- Guide edge at water level for a robot boat's float. It leads a floating model ship past the gate's pivot into a channel.
- It is clamped between two foam layers which are glued to each other. The layers run from y 6 to 450 and x -43 (channel wall) to x 35. At the bow the foam's inner side is cut back 25 at y 6, running out at y 76.
- Datum: x outboard from the gate's pivot; y aft, with the pivot at y -13. Millimetres throughout.
- The gate's heel sweeps 2.5 above the lower foam layer. The right gate also has a film under its bar, 2 above that layer's level, which passes over the guide's outer edge as the gate opens. A key must reach the pivot's screw from below.
- A wheel well, x -43 to 6 and y 322 to 426, stays open.
- Straps 3.6 wide pass round the float at y 113 and 298. In the right float, a 9.3 diameter water probe ends 2 above the guide at (26, 81); its two pins, 1.5 in diameter and 4 apart, pass down through the guide.
- Push from a ship: up to 3 N, sideways.
- Quantity: two a year, one for each side.

With 2.5 mm under the gate's heel, only a thin sheet fits. PET film of 0.5 mm leaves 2 mm clear there and 1.5 mm under the right gate's film, doesn't soak up water, and is stiff against a push in its own plane. The laser cuts the whole outline in one go.

The sheet reaches 34 mm ahead of the foam, to y = -28. Its inner edge tapers by 20 mm from there to y = 76, so a ship touches this smooth edge before it meets the foam. The two front corners have a 6 mm radius. On the outer side the sheet stands 4 mm proud of the foam, with notches for the straps.

A closed sheet would keep the foam layers apart. A window of 58 x 218 mm lets the glue join foam to foam, and the film is held round its edge.

An 8 mm hole under the pivot passes the key, and a 9.5 mm hole passes the probe's pins, with room for the water round them. The film is flat and alike on both faces, so one piece turned over does for the other float.

The model, in build123d:

```python
"""Hull lip."""

from functools import cache
from build123d import *

CUT = Mode.SUBTRACT
INNER = -43
OUTER = 35
STERN_Y = 450
LIP_T, LIP_OUT, LIP_BOW_Y = 0.5, 4, -28
FUNNEL_END_Y = 76
LIP_FUNNEL_W = 20
WELL_X, WELL_Y, WELL_L, FOAM_R = 6, 322, 104, 6  # wheel well, open to the channel
BOND_W, BOND_L = 58, 218  # window in the lip, filled by the glue that joins the solid foam boards
PROBE_X = 26
PROBE_Y = 81
PROBE_D = 9.5
TIE_YS = (113, 298)
TIE_W = 3.6
TIE_GROOVE = 1.5  # the ties lie flush in the channel's walls
PONTOON_W = OUTER - INNER
COVER_Y = sum(TIE_YS) / 2
GATE_Y = -13


def well_outline():
    with BuildSketch() as well:
        with Locations((WELL_X, WELL_Y)):
            RectangleRounded(PONTOON_W, WELL_L, FOAM_R, align=(Align.MAX, Align.MIN))
    return well.sketch


def channel_side(bow_y, taper):
    """What a layer loses toward the channel: the wheel well, the taper of the bow and a groove for each tie."""
    with BuildSketch() as cuts:
        add(well_outline())
        Polygon((INNER, bow_y), (INNER + taper, bow_y), (INNER, FUNNEL_END_Y), align=None)
        with Locations([(INNER + TIE_GROOVE - FOAM_R, y) for y in TIE_YS]):
            Circle(FOAM_R)
    return cuts.sketch


@cache
def make_hull_lip():
    with BuildPart() as lip:
        with BuildSketch() as plan:
            with Locations((INNER, LIP_BOW_Y)):
                Rectangle(PONTOON_W + LIP_OUT, STERN_Y - LIP_BOW_Y, align=Align.MIN)
            add(channel_side(LIP_BOW_Y, LIP_FUNNEL_W), mode=CUT)
            fillet(plan.vertices().group_by(Axis.Y)[0], FOAM_R)
            with Locations(((INNER + OUTER) / 2, COVER_Y)):
                RectangleRounded(BOND_W, BOND_L, FOAM_R, mode=CUT)
            with Locations([(OUTER + LIP_OUT, y) for y in TIE_YS]):
                Rectangle(2 * LIP_OUT, TIE_W + 2, mode=CUT)
            with Locations((PROBE_X, PROBE_Y)):
                Circle(PROBE_D / 2, mode=CUT)
            with Locations((0, GATE_Y)):  # way for the key to the horn's screw
                Circle(4, mode=CUT)
        extrude(amount=LIP_T)
    return lip.part


result = make_hull_lip()
```
